This part is the foot of a bench stand for truing bicycle wheels, and the rest of the fixed frame is welded to it. Measured from its middle, two towers stand on its top face with their inner faces 53.5 mm to either side; each foot runs 67.5 mm outward and is 49.4 mm wide. Closing the stand hard on a hub pushes the towers apart with 2,000 N each, 132 mm above that face. A bracket is welded across the front top edge by its two 4 mm side plates, 133 mm apart over their outer faces; they reach 8.6 mm down the front face. The bench has M8 bolts on 200 mm centres, coming up from below, whose nuts must stay reachable; alternatively a vice opening 100 mm grips the part from front to back. The workshop is damp and greasy. We need 2,400 a year.

The feet end 121 mm from the middle, so the part must be at least 242 mm long. I make it 245 mm, from stock rectangular tube in mild steel S235, 76.2 × 38.1 × 3 mm, sawn, drilled, welded and powder coated.

The width fits the vice and leaves 13 mm beside each tower foot for the weld. The front jaw must grip below the bracket's side plates, on the lower 29.5 mm of the front face. Taken to the tube's mid-height, each tower brings in 2,000 N × 151 mm = 302 Nm. The section modulus of about 8,000 mm³ keeps the overall bending stress near 38 N/mm². The 3 mm top wall is loaded locally under the feet, and that needs a proof test.

The two 9.5 mm holes give an M8 bolt room to find the bench spacing. They pass through both walls, so they are drilled from one side. They lie 22.5 mm from the open ends, where a spanner reaches the nuts inside.

The part in FreeCAD (millimetres):

```python
"""Base tube."""

import FreeCAD as App
import Part
from FreeCAD import Vector

BASE_L, BASE_W, BASE_H, BASE_R = 245, 76.2, 38.1, 5
BASE_WALL = 3
BENCH_HOLE, BENCH_SPAN = 9.5, 200  # M8 bench bolts; their nuts are reached through the open ends


def rounded_bar(width, height, radius):
    bar = Part.makeBox(BASE_L, width, height, Vector(-BASE_L / 2, -width / 2, -height / 2))
    long_edges = [e for e in bar.Edges if e.BoundBox.XLength > BASE_L / 2]
    return bar.makeFillet(radius, long_edges)


bore = rounded_bar(BASE_W - 2 * BASE_WALL, BASE_H - 2 * BASE_WALL, BASE_R - BASE_WALL)

tube = rounded_bar(BASE_W, BASE_H, BASE_R).cut(bore)
for x in (-BENCH_SPAN / 2, BENCH_SPAN / 2):
    tube = tube.cut(Part.makeCylinder(BENCH_HOLE / 2, BASE_H + 2, Vector(x, 0, -BASE_H / 2 - 1)))

result = tube
Part.show(result)
```
